- A plastic slide bar, 25 mm square, hangs along the inside of a sheet-metal trough. This piece holds it there while letting it grow and shrink lengthwise.
- The bar has cross slots 12.2 mm wide, and one round hole of 12.2 mm.
- The trough's wall is 2 mm thick, with upright slots 7 mm wide; the bar's height is set along these.
- From the wall's inner face, the bar fills the first 25 mm.
- It must be tight on the wall but must never clamp the bar.
- Light load: a cable chain sliding over the bar. Indoor air with some mist.
- Yearly need: 1,920, at 48 per track.

A screw straight through the plastic would clamp it, and the bar would buckle as it warmed. Here the screw clamps steel to the wall instead. The bush's 12 mm shank is 25.2 mm long, so the 25 mm bar keeps 0.2 mm of side play however hard the screw is tightened.

A 4 mm head keeps the bar on. It is 17 mm across flats and overlaps the 12.2 mm slot by 2.4 mm on each side. The shank's end bears on the sheet on both sides of the 7 mm slot. An M6 thread runs right through, for a short screw from outside the wall.

At 1,920 a year this is bar work. Free-cutting hexagon bar gives the head its flats, so only the shank is turned before tapping and parting off. A 0.5 mm chamfer leads it into the bar. Zinc plating protects it.

The model, in CadQuery:

```python
"""Glide bush. It stands on the trough's wall at z = 0."""

import math
import cadquery as cq

LEAD_IN = 0.5
GLIDE_W = 25
BUSH_D = 12
BUSH_FLATS = 17
BUSH_HEAD = 4
BUSH_PLAY = 0.2
BUSH_L = GLIDE_W + BUSH_PLAY

result = (
    cq.Workplane("XY")
    .circle(BUSH_D / 2)
    .extrude(BUSH_L)
    .faces("<Z")
    .chamfer(LEAD_IN)
    .union(
        cq.Workplane("XY", origin=(0, 0, BUSH_L))
        .polygon(6, 2 * BUSH_FLATS / math.sqrt(3))
        .extrude(BUSH_HEAD)
    )
    .cut(cq.Workplane("XY").circle(6 / 2).extrude(BUSH_L + BUSH_HEAD))
)
```
